This is one upright of a loader's lifting ram. Measure up from its lower outer corner. The top, at 1,865 mm, meets a horizontal tube at a square corner. The bottom meets a tube sloping inward at 45 degrees. Both are 80 mm wide and 120 deep. Rungs join the inner face at 370, 720 and 1,270.

A guide rail's 40 mm pad runs up the back from 180 to 1,860. Cover screws, M4, enter the front 20 mm from the outer edge, at 30, 285, 540, 760, 1,015, 1,270, 1,525 and 1,780. A valve takes two M4 screws on the inner face's centre line, at 173 and 297.

The gripper pushes 1.4 kN sideways, up to 1.76 m below the guide blocks, shared with a second upright. Thirty a year.

The corner joints call for the neighbours' outline, so this is 80 x 120 mm rectangular tube in S235, cut on the saw.

The top is mitred at 45 degrees. At the bottom, the 45-degree turn is halved, so each tube is cut at 22.5 degrees and their faces match all round. The outer face is 1,865 mm long.

Even if the two uprights shared nothing through the rungs, each would see 0.7 kN x 1.76 m = 1.23 kN·m. On this section with a 4 mm wall that is about 32 MPa, low for S235. The wall also gives the M4 screws nearly six turns of thread, so covers and valve need no inserts.

The ten M4 holes are tapped after welding, when the frame has settled and the covers' pattern can be laid on it.

The part in CadQuery (millimetres):

```python
"""Right stile."""

import math
import cadquery as cq


def row(first, pitch, count):
    return [first + k * pitch for k in range(count)]


def tan(degrees):
    return math.tan(math.radians(degrees))


RAM_BOTTOM = 1515
RAM_TOP = 3695
RAM_TUBE = (80, 120, 4)
RAM_CUT = 315  # the corner that is cut off at 45 degrees
RAM_KNEE_Z = RAM_BOTTOM + RAM_CUT
COVER_EDGE = 20
UPPER_SCREW_ZS, LOWER_SCREW_ZS = row(2590, 255, 5), row(1605, 255, 4)
TILT_VALVE_Z = 2065
TILT_VALVE_HOLES = [(-62, 0), (62, 0)]


def tube_section(width, height, wall):
    """Cold-formed hollow section, EN 10219: its outside width, height and radius, then its inside ones."""
    return (width, height, 2 * wall), (width - 2 * wall, height - 2 * wall, wall)


HALF_TUBE = RAM_TUBE[0] / 2
KNEE_MITRE = 22.5

length = RAM_TOP - RAM_KNEE_Z
(width, height, radius), (bore_width, bore_height, bore_radius) = tube_section(*RAM_TUBE)

bore = (
    cq.Workplane("XY")
    .rect(bore_width, bore_height)
    .extrude(length)
    .edges("|Z")
    .fillet(bore_radius)
)

part = (
    cq.Workplane("XZ")
    .polyline([
        (HALF_TUBE, 0),
        (HALF_TUBE, length),
        (-HALF_TUBE, length - width),
        (-HALF_TUBE, width * tan(KNEE_MITRE)),
    ])
    .close()
    .extrude(height / 2, both=True)
    .edges("|Z")
    .fillet(radius)
    .cut(bore)
)

part = (
    part.copyWorkplane(cq.Workplane("XZ", origin=(0, -RAM_TUBE[1] / 2, 0)))
    .pushPoints([(HALF_TUBE - COVER_EDGE, z - RAM_KNEE_Z) for z in LOWER_SCREW_ZS[1:] + UPPER_SCREW_ZS])
    .hole(4, 2 * RAM_TUBE[2])
)
part = (
    part.copyWorkplane(cq.Workplane("ZY", origin=(-HALF_TUBE, 0, 0)))
    .pushPoints([(TILT_VALVE_Z + s - RAM_KNEE_Z, 0) for s, _ in TILT_VALVE_HOLES])
    .hole(4, 2 * RAM_TUBE[2])
)

result = part
```
